Front cover of a fluidics module; 1,200 a year, wiped with bleach. x runs rearward from the lid's edge, y left from the module's middle, z up from the bench. Modules stand 140 apart.

- Side plates: outer faces y ±66, M3 threads at x −44.5, z 232 and 288. Parts move inside y ±63.
- Cartridge door: 54 wide at y 24, z 260 to 316, slides 12 forward. Open, its 39 mm wide cartridge has its back at x −54 and lifts straight up by hand. Behind the cover its holder, y −4 to 62.5 and z 247 to 299, with an ear out to y −18 at z 273 to 292, then reaches x −62, but only x −60 below z 252.
- Hand lever: at y 24, up to 22 wide where it passes the cover, with a 34 wide grip in front, pivot x −30, z 230, swings 45° down.
- Needle arm: 2 mm blade at y −35.5, z 190 to 204 as far forward as x −97, tapering to z 191 to 199 at x −107, swings 14° up about x 165, z 135. Its grip stays in front.
- Display: 63 x 15 visible at y 19.5, z 370, glass at x −30.5; screws at y −18 and 57, z 354.5.
- Keep clear: pump door below z 212 (left, from y −2.5), vials below 165 (right).

1,200 a year of one intricate skin justify a mould. PC-ABS at 2.5 mm is tough enough for a part that hands knock all day. Every opening faces forward and the sides have 1° of draft, so the tool pulls straight.

Above z 306 the front steps back to x −40, and the cartridge rises past it. Finger scoops surround the cartridge's top and the lever. On the right the face swells along an arc that follows the needle arm's grip. The blade's slot, z 183 to 269, leaves at least 5 mm at each end of its swing. The lower edge is at z 218 over the pump door and 168 over the vials.

At the screws, neighbouring faceplates are only 2.8 mm apart, too little for two raised heads. The four M3 screws are therefore countersunk, in holes drilled after moulding. At 5 mm long they end inside the side plates, clear of what moves. Two bosses beside the window take the display's screws.

The model, in CadQuery:

```python
"""Faceplate."""

import math
import cadquery as cq

WALL = 2.5  # formed and moulded covers
MOULD_DRAFT = 1
TOP_Z = 392
BROW = [(-30, 391), (-38.5, 365), (-43, 338)]  # the display band, from its top down
BAND_X, LEDGE = -40, [(-40, 306), (-69, 303)]
CHEST = [(-78.5, 236), (-86.2, 150)]  # the lower face, below the ledge
FACE_HALF = 69.4  # at x = 0; the draft narrows it toward the front
DOOR_Y, NEEDLE_Y = 24, -35.5
SPLIT_Y, LEFT_FOOT, RIGHT_FOOT = -3.5, 218, 168
FACE_RIM = [(-38, 160), (-38, 275), (-8, 295), (-8, 335), (-1, 345), (-1, 400)]
BULGE_R, BULGE_SWING = 37, (380, 106, 489)  # section; centre and radius of its ridge
SLOT_W, SLOT_Z = 7, (183, 269)
DISPLAY_AT, DISPLAY_WINDOW, DISPLAY_X = (19.5, 370), (63, 15), -30.5
DISPLAY_SCREWS = [(DISPLAY_AT[0] + s * 37.5, DISPLAY_AT[1] - 15.5) for s in (-1, 1)]
DOOR_W, DOOR_OPENING = 54, (258, 319)
FACE_SCREWS = [(-44.5, 232), (-44.5, 288)]  # they end within the side plates, since door and needle arm pass close behind
CLEAR = {2.5: 2.9, 3: 3.4, 4: 4.5}


def drafted(start, end, y, z, radius, degrees, corners=None):
    """A rounded block from x = start forward to x = end, widening toward the end by a draft angle."""
    grow = (start - end) * math.tan(math.radians(degrees))
    section = (
        cq.Sketch()
        .rect(y[1] - y[0] + 2 * grow, z[1] - z[0] + 2 * grow)
        .vertices(corners)
        .fillet(radius + grow)
    )
    return (
        cq.Workplane("YZ", origin=(end, (y[0] + y[1]) / 2, (z[0] + z[1]) / 2))
        .placeSketch(section)
        .extrude(start - end, taper=degrees)
    )


def countersunk(side, y, depth, centre):
    """A hole for an ISO 10642 M3 screw, sunk from the face at y on one side."""
    r, head = CLEAR[3] / 2, 3.4
    points = [(0, 0.5), (head, 0.5), (head, 0), (r, r - head), (r, -depth), (0, -depth)]
    return (
        cq.Workplane("XY", origin=(centre[0], side * y, centre[1]))
        .polyline([(u, side * v) for u, v in points])
        .close()
        .revolve(360, (0, 0, 0), (0, 1, 0))
    )


def foot_line(z):
    """A lower edge of the faceplate: it rises 3 degrees toward the front, for draft."""
    return [(x, z + (FACE_RIM[0][0] - x) * math.tan(math.radians(3))) for x in (-120, 20)]


def below_foot(z, width):
    """The room below a lower edge, from y = 80 across the width."""
    return (
        cq.Workplane("XZ", origin=(0, 80, 0))
        .polyline([*foot_line(z), (20, 90), (-120, 90)])
        .close()
        .extrude(width)
    )


def faceplate_body(inset=0):
    """The faceplate as a solid; with an inset, the room behind its skin."""
    slope = math.tan(math.radians(MOULD_DRAFT))
    half, split = FACE_HALF - inset, SPLIT_Y - inset
    profile = (
        cq.Workplane("XZ", origin=(0, 70, 0))
        .moveTo(20, 150)
        .lineTo(20, TOP_Z + 1)
        .lineTo(*BROW[0])
        .threePointArc(BROW[1], BROW[2])
        .lineTo(BAND_X, 335)
        .lineTo(*LEDGE[0])
        .lineTo(*LEDGE[1])
        .threePointArc(CHEST[0], CHEST[1])
        .close()
    )
    if inset:
        profile = profile.offset2D(-inset, "intersection")
    body = profile.extrude(140)

    x, z, ridge = BULGE_SWING
    bulge = (
        cq.Workplane("XY", origin=(x, 0, z))
        .moveTo(BULGE_R - ridge, NEEDLE_Y)
        .circle(BULGE_R - inset)
        .revolve(23, (0, 0, 0), (0, 1, 0))
        .intersect(cq.Workplane("XY").box(54, 90, 147, centered=False).translate((-120, -80, 150)))
    )
    sides = (
        cq.Workplane("XY", origin=(0, 0, 100))
        .polyline([
            (10, half + 10 * slope),
            (-120, half - 120 * slope),
            (-120, 120 * slope - half),
            (10, -half - 10 * slope),
        ])
        .close()
        .extrude(300)
    )
    left = (
        cq.Workplane("XY", origin=(0, 0, 80))
        .polyline([(20, split + 58 * slope), (-120, split - 82 * slope), (-120, 80), (20, 80)])
        .close()
        .extrude(160)
    )
    body = (
        body.union(bulge)
        .intersect(sides)
        .cut(below_foot(RIGHT_FOOT, 160))
        .cut(below_foot(LEFT_FOOT, 100).intersect(left))
    )

    # finger scoops over the door and round the lever
    for floor, reach, low, high, width, corner, lean in (
        (-35, 16, 313, 345, 23, 15, 16),
        (-64, 24, 200, 248.5, 23.5, 17, 12),
    ):
        bottom = max(low, LEFT_FOOT - 5)
        scoop = drafted(
            floor + inset,
            floor - reach,
            (DOOR_Y - width - inset, DOOR_Y + width + inset),
            (low - inset, high + inset),
            corner + inset,
            lean,
            ">Y",
        )
        room = cq.Workplane("XY").box(100, 70, 360 - bottom, centered=False).translate((-100, -10, bottom))
        body = body.cut(scoop.intersect(room))
    return body


def display_window(margin=0):
    """The window's extent in y and in z, and its corner radius."""
    (y, z), (wide, high) = DISPLAY_AT, DISPLAY_WINDOW
    return (
        (y - wide / 2 - margin, y + wide / 2 + margin),
        (z - high / 2 - margin, z + high / 2 + margin),
        1 + margin,
    )


def faceplate_moulding():
    rim = (
        cq.Workplane("XZ", origin=(0, 80, 0))
        .polyline([*FACE_RIM, (30, 400), (30, 160)])
        .close()
        .extrude(160)
    )
    plate = faceplate_body().cut(faceplate_body(WALL)).cut(rim)

    # the window's frame, and bosses for the display
    boss_length = DISPLAY_X + 7 + 45
    bosses = (
        cq.Workplane("YZ", origin=(-45, 0, 0))
        .pushPoints(DISPLAY_SCREWS)
        .circle(5.4 / 2 + boss_length * math.tan(math.radians(MOULD_DRAFT)))
        .extrude(boss_length, taper=MOULD_DRAFT)
    )
    frame = drafted(DISPLAY_X, -45, *display_window(1.8), 14)
    plate = plate.union(frame.union(bosses).intersect(faceplate_body(WALL / 2)))

    plate = plate.cut(drafted(DISPLAY_X + 0.5, -46, *display_window(), 14))
    screw_holes = (
        cq.Workplane("YZ", origin=(DISPLAY_X - 6, 0, 0))
        .pushPoints(DISPLAY_SCREWS)
        .circle(2.35 / 2 - 13 * math.tan(math.radians(0.5)))
        .extrude(13, taper=-0.5)
    )
    plate = plate.cut(screw_holes)

    door_y = (DOOR_Y - DOOR_W / 2 - 0.6, DOOR_Y + DOOR_W / 2 + 0.6)
    plate = plate.cut(drafted(-25, -85, door_y, (DOOR_OPENING[0] + 0.6, DOOR_OPENING[1]), 1.5, 0.6))
    plate = plate.cut(drafted(-55, -70, (6, 38), (205, 241.5), 3, MOULD_DRAFT))  # for the cartridge lever
    slot_y = (NEEDLE_Y - SLOT_W / 2 + 0.4, NEEDLE_Y + SLOT_W / 2 - 0.4)
    plate = plate.cut(drafted(-60, -110, slot_y, SLOT_Z, 3, MOULD_DRAFT))
    return plate.cut(drafted(BAND_X + 0.5, BAND_X - 1, (-55, -43), (318.5, 330.5), 1, 10))  # seat of the number label


FACE_SIDE = FACE_HALF + FACE_SCREWS[0][0] * math.tan(math.radians(MOULD_DRAFT))

plate = faceplate_moulding()
for side in (-1, 1):
    for centre in FACE_SCREWS:
        plate = plate.cut(countersunk(side, FACE_SIDE, 3.5, centre))

result = plate
```
